Holds the motor in a robot's shoulder-size joint and links it to the housing. Heights count rearward from the housing's rib face, angles from its side port, anticlockwise seen from the rear.

- Housing: bore 142; the rib's opening is 123. Twelve M5 screws on a 132 circle clamp the stack to the rib; a 3 mm pin at 15° clocks it.
- Front plate: bears at −4.5, with a centring ring 118.07 across and 1.7 long.
- Stator: 115 across, from 3 to 28; windings 109.4 across reach 6.5 beyond each end.
- Shaft bearing 40 × 50 × 6, front face at 36, with a 1.2 mm wave washer behind it.
- On the back: a 94 mm brake (three M4 on an 84 circle, the first at 90°; its 44.4 pilot, 1 long, is centred in the floor) and three pillars with 5.025 feet, 4.5 long, on a 108 circle, the first at 60°.
- The motor's plug, 19.9 × 7.5, must pass to the rear, at about 14°.
- Torque 6 N m from the motor. The same twelve screws clamp the reducer in front of the front plate, so the joint's torque, 433 N m at peak, also crosses the flange to the rib.
- Motor and electronics heat must reach the housing.
- 2,000 a year.

The motor's torque is small. The joint's 433 N m crosses only the clamped flange, by friction: twelve M5 screws tightened to 7 kN each, a friction of 0.12 and an arm of 66 mm hold 665 N m. What counts for the rest is that stator and bearing share one axis and that heat gets out. So this is a cup turned from 6061 bar, with its bores on one centre line, then drilled and tapped on the mill.

The stator is bonded in a 115.05 bore against a step, inside a wall 3 mm thick. The body is 121 across, which leaves 1 mm all round in the rib's opening. The 4.5 mm flange lies flat on the rib and carries the heat across.

The floor is 8.5 thick: 7.2 for bearing and washer, and a 1.3 lip behind them. That also gives the brake's M4 screws and the pillars' pressed feet enough depth. One slot, 24 × 9, lets the plug through, so the motor can be bought with its leads finished.

The front plate is pressed 0.07 tight into the 118 recess. It widens the rim, so the flange is turned to 141.83 and still enters the 142 bore.

The part in CadQuery (millimetres):

```python
"""Large motor carrier. z runs rearward along the joint's axis and x looks toward the housing's side port; the housing's rib face lies at z = -31.5."""

import math
import cadquery as cq

front = 82  # origin to the reducer's output face
# strain wave reducer, hat type with its own crossed roller bearing
gear_od = 142
gear_len = 42
gear_circle = 132
gear_m = 5
# frameless motor
stator = 115
stack = 25
winding = 6.5  # end windings beyond the stack
air = 87  # stator's bore
stator_rim = 2.8
# rotor shaft, bearings and seals (bore, outside, width)
rear_bearing = (40, 50, 6)
# front plate and motor carrier
plate = 4
pilot_press = 0.07  # of the plate in the carrier, H7/s6
flange = 4.5
lead_slot = (24, 9)  # passes the motor's plug
# spring-applied brake
brake_circle = 84
brake_m = 4
# pillars, which locate the encoder plate and lead the board's heat to the carrier
pillar_circle = 108

SLIP = 0.1
PIN_PRESS = 0.02
PILOT = 2  # depth of the pilots between the drive's pieces
SLEEVE = 3  # carrier's wall round the stator
WAVE = 1.2  # working height of the wave washers
LIP = 1.3  # behind a bearing
GEAR_SCREWS = 12
CLOCK = 3
STACK_PIN_TURN = 15
PILLARS = (60, 180, 300)  # degrees from the port
BRAKE_SCREWS = (90, 210, 330)
PILLAR_FOOT = 5
PILLAR_FOOT_LEN = 4.5
CLEAR = {2.5: 2.9, 3: 3.4, 4: 4.5, 5: 5.5, 8: 9}
MOTOR_PLUG_Y = 12


def polar(r, degrees):
    return r * math.cos(math.radians(degrees)), r * math.sin(math.radians(degrees))


def on_circle(d, turns):
    return [polar(d / 2, turn) for turn in turns]


# places along the axis
z_plate = -front + gear_len + plate
z_seat = z_plate + flange
z_stack = z_plate + 1 + winding
z_wall = z_stack + stack + winding + 1.5
z_rear = z_wall + rear_bearing[2] + WAVE + LIP

carrier = stator + 2 * SLEEVE
lead_circle = (stator - 2 * stator_rim + air + 2.6) / 2
lip_bore = (rear_bearing[0] + rear_bearing[1]) / 2 - 0.5


def half_section(*corners):
    """Half the section of a round piece from (diameter, z) corners; a third size is that corner's chamfer."""
    points = []
    for k, (d, z, *size) in enumerate(corners):
        corner = cq.Vector(d / 2, z)
        if not size:
            points.append(corner)
            continue
        for near in (corners[k - 1], corners[(k + 1) % len(corners)]):
            side = cq.Vector(near[0] / 2, near[1]) - corner
            points.append(corner + side.normalized() * size[0])
    return cq.Workplane("XZ").polyline(points).close()


def motor_carrier_section():
    """A cup: the stator is bonded in it, its floor holds the rear bearing and carries brake and pillars. Its rim leaves room for what the front plate's pilot widens it."""
    d, pilot, bore, room = gear_od - SLIP - pilot_press, stator + SLEEVE, stator + 0.05, stator - 2 * stator_rim + 1.8
    return half_section(
        (pilot, z_plate, 0.3), (d, z_plate, 0.3), (d, z_seat, 0.4), (carrier, z_seat),
        (carrier, z_rear, 0.5), (lip_bore, z_rear, 0.2), (lip_bore, z_rear - LIP),
        (rear_bearing[1] + 0.01, z_rear - LIP), (rear_bearing[1] + 0.01, z_wall, 0.3),
        (room, z_wall), (room, z_stack + stack), (bore, z_stack + stack),
        (bore, z_plate + PILOT, 0.3), (pilot, z_plate + PILOT))


floor = z_rear - z_wall
plate_plane = cq.Workplane("XY", origin=(0, 0, z_plate))
wall_plane = cq.Workplane("XY", origin=(0, 0, z_wall))
rear_plane = cq.Workplane("XY", origin=(0, 0, z_rear))

# Where the three phases leave the carrier, in line with their plug.
lead_turn = round(math.degrees(math.asin(MOTOR_PLUG_Y / (lead_circle / 2))))
lead_place = polar(lead_circle / 2, lead_turn)

piece = (
    motor_carrier_section()
    .revolve(360, (0, 0), (0, 1))
    .copyWorkplane(plate_plane)
    .polarArray(gear_circle / 2, 0, 360, GEAR_SCREWS)
    .circle(CLEAR[gear_m] / 2)
    .cutBlind(flange)
    .copyWorkplane(plate_plane)
    .pushPoints(on_circle(gear_circle, [STACK_PIN_TURN]))
    .circle((CLOCK - PIN_PRESS) / 2)
    .cutBlind(flange)
    .copyWorkplane(wall_plane)
    .pushPoints(on_circle(brake_circle, BRAKE_SCREWS))
    .circle(brake_m / 2)
    .cutBlind(floor)
    .copyWorkplane(rear_plane)
    .pushPoints(on_circle(pillar_circle, PILLARS))
    .circle(PILLAR_FOOT / 2)
    .cutBlind(-(PILLAR_FOOT_LEN + 0.8))
    .copyWorkplane(wall_plane)
    .pushPoints([lead_place])
    .slot2D(*lead_slot, angle=lead_turn + 90)
    .cutBlind(floor)
)

# the slot's rear edge
slot_centre = cq.Vector(*lead_place, z_rear)
result = (
    piece.faces(">Z")
    .edges()
    .filter(lambda e: (e.Center() - slot_centre).Length < lead_slot[0] / 2)
    .chamfer(0.4)
)
```
